Background: a child sets this toy robot's right arm by hand, and the hub joins the arm to the trunk. Distances are along the shoulder axis from the trunk's outer face.

Requirements:
1. Inward, the trunk's two shells close round the hub. They offer a 10.3 mm bore to 1.7, then a 12.34 mm seat for an O-ring of 10 x 1.5, and end at 3.5. Behind that stands a stop rib at the front, 4 mm wide, starting 5.35 from the axis.
2. The arm turns from 30° back to 90° forward.
3. Outward, the upper arm has a socket from 8.3 to 14.1 with a floor 1.8 thick, through which a 2.3 x 8 tapping screw enters. Its other face has the same socket, as one moulding serves both arms. Between trunk and arm, the inner wall of the shoulder guard closes round the hub from 0.5 to 2.2, with 0.08 of play a side. The arm must fit one way only.
4. A pull of 20 N at the fist, 94 mm away, against a stop: 1.9 N·m.
5. It turns dry, against ABS. 100,000 a year.

Acetal slides dry on ABS and holds a tapping screw, so journal, stop and arm mount can be one moulding.

A 10 mm journal squeezes the O-ring by 22 % in its seat, which gives the friction. Behind the housing, with 0.25 mm of clearance, sits a flange of 17 x 2.6 mm, cut away so that it turns 120° about the rib.

The stop load decides the flange. Its stop face lies 2 mm beside the axis and its inner side is slightly coned, so it meets the rib from 5.35 to 8.25 mm out, over a height of 2.29 mm. 20 N × 94 mm at a mean lever of 6.8 mm is 276 N, on a face of 2.9 x 2.29 mm: 42 MPa, close under the 45 MPa or so at which ABS yields. A 15 x 1.6 mm flange would leave 1.87 x 1.27 mm and 126 MPa, too much for the ABS rib.

Outward, the nose is 9.2 mm round with three flats: front, back and below. They carry the torque into the arm, and the missing fourth keeps it from going on upside down. With the flats alone it would still go on back to front, by the socket in its other face, and the elbow would bend backward: a miss of requirement 3. So both hubs have a groove along the lower flat, 1.2 mm wide, 1.1 mm deep and with its middle 1 mm in front of the axis. It starts 0.3 mm inward of the socket's mouth, so that the arm seats on its floor and not on the rib, and widens by the draft to the end of the nose. The arm's designer is asked for a rib of 1 x 1 mm to match in both sockets, each with its middle 1 mm toward the arm's front; without it the arm still goes on both ways. The rib of a reversed arm then meets uncut flat, 0.95 mm too high to pass, and the arm can't go home. The flats keep their ends, which carry most of the torque; a fourth flat at a corner would cut them short. A 1.8 mm pilot takes the screw; a 4.4 mm hollow from the inner end thins the journal's section for moulding.

The model, in CadQuery:

```python
"""Right shoulder hub, drawn as the left one and then mirrored: outward is -x, front -y, up z.
x = 0 lies 0.5 outward from the trunk's outer face, on the shoulder's axis."""

import math
import cadquery as cq


def step(centre, radius, degrees):
    """The place that lies radius away from centre, at an angle."""
    return centre[0] + radius * math.cos(math.radians(degrees)), centre[1] + radius * math.sin(math.radians(degrees))


WALL = 1.7
BOSS_DRAFT = 0.6
LEAD_IN = 0.4  # on the end of the nose
FAR = 45  # well past the hub's ends
PILOT = 1.8
JOURNAL_D = 10
COLLAR, FLANGE_GAP = 3.5, 0.25
SHOULDER_FLANGE = (17, 2.6, 4)  # its stops take the whole arm as a lever
FLANGE_AT = COLLAR + FLANGE_GAP
RING_AT = (WALL + FLANGE_AT) / 2
SHOULDER_GAP = 0.5
SHOULDER_RANGE = (-30, 90)
HUB_NOSE, HUB_FLATS, HUB_HOLLOW = 9.2, 7.4, 4.4  # three flats key the arm to its hub
ARM_FLOOR = 1.8
HUB_END = -SHOULDER_GAP - FLANGE_AT - SHOULDER_FLANGE[1]
ARM_X = 14.5
HUB_GROOVE_X, HUB_GROOVE_Y, HUB_GROOVE_W, HUB_GROOVE_DEPTH = 7.5, -1, 1.2, 1.1  # in the lower flat, from 0.3 before the socket's mouth; off the middle, so that the arm can't go on back to front

SLOPE = math.tan(math.radians(BOSS_DRAFT))
NOSE_START, NOSE_END = -0.1, ARM_X - ARM_FLOOR / 2


def turned(profile):
    """A profile of (x, radius) revolved about the x axis."""
    return cq.Workplane("XY").polyline(profile).close().revolve(360, (0, 0, 0), (1, 0, 0))


def ruled(start, end, outline):
    """A loft with straight flanks along x, between the outlines at start and end."""
    return (
        cq.Workplane("YZ", origin=(start, 0, 0))
        .polyline(outline(start)).close()
        .workplane(offset=end - start)
        .polyline(outline(end)).close()
        .loft(ruled=True)
    )


def swivel_stub():
    """Journal and flange. The flange is cut away so that it turns from low to high about a rib that lies to the front."""
    d, t, rib = SHOULDER_FLANGE
    low, high = SHOULDER_RANGE
    flange_x = -SHOULDER_GAP - FLANGE_AT
    taper_x = 0.5 - SHOULDER_GAP - RING_AT
    stub = turned([
        (HUB_END, 0),
        (HUB_END + 0.3, d / 2),
        (flange_x - 0.1, d / 2),
        (flange_x, JOURNAL_D / 2),
        (taper_x, JOURNAL_D / 2),
        (NOSE_START, JOURNAL_D / 2 - (NOSE_START - taper_x) * SLOPE),
        (NOSE_START, 0),
    ])

    # The swivel's z points inward, its stop rib to the front.
    swivel = cq.Plane(origin=(-SHOULDER_GAP, 0, 0), xDir=(0, -1, 0), normal=(-1, 0, 0))
    fan = [step((0, 0), d, -high + (high - low) * k / 4) for k in range(5)]
    first, last = (step((0, 0), rib / 2 + 0.03, angle) for angle in (-high - 90, -low + 90))
    ends = [(p[0] + q[0], p[1] + q[1]) for p, q in ((fan[0], first), (fan[-1], last))]
    gap = (
        cq.Workplane(swivel)
        .workplane(offset=FLANGE_AT - 1)
        .polyline([first, ends[0], *fan[1:-1], ends[1], last, step((0, 0), -rib, -(low + high) / 2)])
        .close()
        .extrude(t + 2)
        .cut(cq.Workplane(swivel).circle(JOURNAL_D / 2).extrude(FAR))
    )
    return stub.cut(gap)


def nose_flats(x):
    half = HUB_FLATS / 2 - (x + 1) * SLOPE
    return [(-half, -half), (half, -half), (half, 9), (-half, 9)]


def hub_nose():
    """Round with a flat in front, behind and below, along x."""
    nose = turned([
        (NOSE_START, 0),
        (NOSE_START, HUB_NOSE / 2 - NOSE_START * SLOPE),
        (NOSE_END, HUB_NOSE / 2 - NOSE_END * SLOPE),
        (NOSE_END, 0),
    ])
    return nose.intersect(ruled(NOSE_START - 1, NOSE_END + 1, nose_flats))


def hub_bore():
    """The hollow from the trunk's side, and the pilot hole from the end of the nose."""
    start, end = HUB_END - 1, ARM_X - 10
    return turned([
        (start, 0),
        (start, HUB_HOLLOW / 2),
        (end, HUB_HOLLOW / 2 - (end - start) * SLOPE),
        (end, PILOT / 2 - (NOSE_END - end) * SLOPE),
        (NOSE_END, PILOT / 2),
        (NOSE_END, 0),
    ])


def groove_outline(x):
    """For the rib in the arm's socket. It widens toward the end of the nose by the draft."""
    half = HUB_GROOVE_W / 2 + (x - HUB_GROOVE_X) * SLOPE
    y0, y1 = HUB_GROOVE_Y - half, HUB_GROOVE_Y + half
    floor = HUB_GROOVE_DEPTH + x * SLOPE - HUB_FLATS / 2
    return [(y0, -9), (y1, -9), (y1, floor), (y0, floor)]


left_hub = (
    swivel_stub()
    .union(hub_nose())
    .faces(">X").edges().chamfer(LEAD_IN)
    .cut(hub_bore())
    .cut(ruled(HUB_GROOVE_X, ARM_X, groove_outline))
)

result = left_hub.mirror("YZ")
```
